Please design the rim of a small robot's only road wheel. It carries 3 N of weight and up to 0.092 N m, in both directions, with constant small reversals. Any slack on the shaft would upset the balancing.

Measure along the axle from the tyre's middle plane. The gearbox's face is at 6 mm, with a 3.9 mm bush that stands 0.6 mm proud of it. From that face a steel shaft runs 9.27 mm toward and through the wheel: 3 mm in diameter, 2.5 mm across its flat. A battery holder begins 4.3 mm away on the other side.

The rubber tyre is 6.4 mm wide at its seat and 24.4 mm inside when free. It should be stretched by about 2.5 per cent. A groove in its bore, 2 mm wide and 0.7 mm deep, keeps it in place. Annual need: 20.

Constant reversals make the shaft's fit the main problem, and a printed hole scatters by more than the slack I can allow. I print the rim in PA12 and let the hole adapt. It is D-shaped, 0.02 mm under size, with two small ribs opposite the flat that stand 0.3 mm into the shaft's space. Pressing the rim on crushes them, and they hold the shaft against the flat.

A 7.5 mm hub extends 1.9 mm toward the gearbox and stops 0.25 mm short of the bush. That makes the hole 8.4 mm long. At stall the flat's edge sees about 30 MPa, against some 45 for the nylon. A cone leads the shaft in.

The outside is 25 mm across and 6.5 mm wide, which stretches the tyre by 0.6 mm. A rib, 2 mm wide and 26.4 mm across, fills the tyre's groove; one edge is chamfered so that the tyre slips over. Three spokes, 2.8 mm wide with 1.8 mm corner radii, join hub and rim.

The model, in FreeCAD:

```python
"""Wheel rim."""

from math import acos, asin, cos, degrees, radians, sin

import FreeCAD as App
import Part
from FreeCAD import Vector

LEAD_IN = 0.3
WHEEL_W = 6.5
RIM_D, RIM_BORE = 25, 21.2
RIB_D, RIB_W = 26.4, 2  # holds the tyre on
WHEEL_HUB_D, WHEEL_HUB_L = 7.5, 1.9
SPOKES = 3
SPOKE_W = 2.8
SPOKE_R = 1.8
WHEEL_PRESS = 0.02
CRUSH_R, CRUSH_DEPTH, CRUSH_ANGLES = 0.5, 0.3, (120, 240)  # two ribs in the D-hole yield to the shaft and hold it against the flat
SHAFT_D = 3
SHAFT_FLAT = 2.5


def polar(r, angle, z=0):
    return Vector(r * cos(radians(angle)), r * sin(radians(angle)), z)


def rods(spots, d, z0, z1):
    """Upright pins."""
    return [Part.makeCylinder(d / 2, z1 - z0, Vector(p.x, p.y, z0)) for p in spots]


def rims(shape, *wanted):
    """The round edges about z with these (diameter, z)."""
    return [edge for edge in shape.Edges if isinstance(edge.Curve, Part.Circle)
            and any(abs(2 * edge.Curve.Radius - d) < 1e-4 and (edge.Curve.Center - Vector(0, 0, z)).Length < 1e-4
                    for d, z in wanted)]


def d_section(press=0, z=0):
    """The N20 output shaft's section: 3 across, 2.5 over the flat."""
    r = (SHAFT_D - press) / 2
    flat = SHAFT_FLAT - SHAFT_D / 2 - press / 2
    angle = degrees(acos(flat / r))
    start, end = polar(r, angle, z), polar(r, -angle, z)
    arc = Part.Arc(start, Vector(-r, 0, z), end).toShape()
    return Part.Face(Part.Wire([arc, Part.makeLine(end, start)]))


def wheel_window(z0, z1):
    """The opening between the spoke along x and the next."""
    r_in, r_out = WHEEL_HUB_D / 2 + 0.3, RIM_BORE / 2
    a_in, a_out = degrees(asin(SPOKE_W / 2 / r_in)), degrees(asin(SPOKE_W / 2 / r_out))
    pitch = 360 / SPOKES
    p1, p2 = polar(r_in, a_in, z0), polar(r_out, a_out, z0)
    p3, p4 = polar(r_out, pitch - a_out, z0), polar(r_in, pitch - a_in, z0)
    outline = Part.Wire([
        Part.makeLine(p1, p2),
        Part.Arc(p2, polar(r_out, pitch / 2, z0), p3).toShape(),
        Part.makeLine(p3, p4),
        Part.Arc(p4, polar(r_in, pitch / 2, z0), p1).toShape(),
    ])
    window = Part.Face(outline).extrude(Vector(0, 0, z1 - z0))
    corners = [e for e in window.Edges if abs(e.Vertexes[0].Z - e.Vertexes[-1].Z) > 1e-4]
    return window.makeFillet(SPOKE_R, corners)


half, top = WHEEL_W / 2, WHEEL_W / 2 + WHEEL_HUB_L
rim = Part.makeCylinder(RIM_D / 2, WHEEL_W, Vector(0, 0, -half))
rib = Part.makeCylinder(RIB_D / 2, RIB_W, Vector(0, 0, -RIB_W / 2))
hub = Part.makeCylinder(WHEEL_HUB_D / 2, top)
rim = rim.multiFuse([rib, hub]).removeSplitter()
rim = rim.makeChamfer(LEAD_IN, rims(rim, (RIM_D, half), (WHEEL_HUB_D, top), (RIB_D, RIB_W / 2)))

window = wheel_window(-half, half)
for k in range(SPOKES):
    rim = rim.cut(window.rotated(Vector(0, 0, 0), Vector(0, 0, 1), k * 360 / SPOKES))

bore = d_section(WHEEL_PRESS, -half).extrude(Vector(0, 0, top + half))
for rod in rods([polar(SHAFT_D / 2 - CRUSH_DEPTH + CRUSH_R, angle) for angle in CRUSH_ANGLES], 2 * CRUSH_R, -half, top):
    bore = bore.cut(rod)
rim = rim.cut(bore)

# lead-in for the shaft
depth = 0.6 + LEAD_IN
rim = rim.cut(Part.makeCone(SHAFT_D / 2 - 0.6, SHAFT_D / 2 + LEAD_IN, depth, Vector(0, 0, top - depth)))

result = rim.removeSplitter()
Part.show(result)
```
